- One of four upright webs that stiffen the steel column of a robot's floor stand, one on the middle of each side.
- Datum: the column's axis, at the top of the floor plate.
- The column's flat face is 50 mm out and 370.5 mm high.
- The floor plate reaches 180 mm out. The top plate's underside is at 370.5 mm, and it reaches 130 mm out.
- The web is welded to all three. Where column and plates meet, a weld bead already runs round the corner.
- Worst load: 6.4 kN m of bending on the stand for an instant, in a crash. Assume that the two webs in that plane carry all of it.
- Painted after welding; people brush past it.
- 1600 a year are needed.

A flat web in the plane of bending does this job, so it is cut by laser from 8 mm S235 plate, which welds easily to the column and plates.

It runs from plate to plate and ties both to the column. It reaches 170 mm from the axis at the foot and 126 mm at the top, which leaves 10 and 4 mm of plate beyond its ends. The outer edge is one straight slope.

The web is 369 mm high, 1.5 mm less than the gap between the plates. These are already welded to the column when it goes in, so a web of the full 370.5 mm would have no play, and one cut slightly long, or a plate pulled in by its weld, would stop it. The play leaves 0.75 mm at each end, which the weld bridges.

The top is the narrowest section. Two webs there, counted from the snipe at 60 mm out to 126, have a second moment of about 9.5 million mm⁴. So 6.4 kN m gives 6.4e6 x 126 / 9.5e6 = 85 MPa, well under the steel's 235.

Both inner corners are cut off by 10 mm, so that the web passes over the column's weld beads. The outline is chamfered 0.5 mm on both faces, since paint is thin on a sharp edge and hands touch it.

The model, in CadQuery:

```python
"""Gusset, drawn lying flat: x runs out from the column's axis, y runs up from the top of the floor plate, and the middle of the column's side is at z = 4."""

import cadquery as cq

EDGE_BREAK = 0.5  # chamfer round the outline, on both faces
PEDESTAL_H = 400
PLATE_T = 15
TOP_T = PLATE_T - 0.5  # ground flat after welding
COLUMN_W = 100
GUSSET_T, GUSSET_TOP, GUSSET_FOOT = 8, 126, 170  # reach from the middle
WELD_GAP = 0.75  # at each end, so that the web goes in between the welded plates


COLUMN_H = PEDESTAL_H - PLATE_T - TOP_T


def gusset_blank():
    root, snipe = COLUMN_W / 2, 10
    low, high = WELD_GAP, COLUMN_H - WELD_GAP
    return (
        cq.Workplane("XY")
        .polyline([
            (root + snipe, low),
            (GUSSET_FOOT, low),
            (GUSSET_TOP, high),
            (root + snipe, high),
            (root, high - snipe),
            (root, low + snipe),
        ])
        .close()
    )


gusset = gusset_blank().extrude(GUSSET_T).faces("|Z").edges().chamfer(EDGE_BREAK)

result = gusset
```
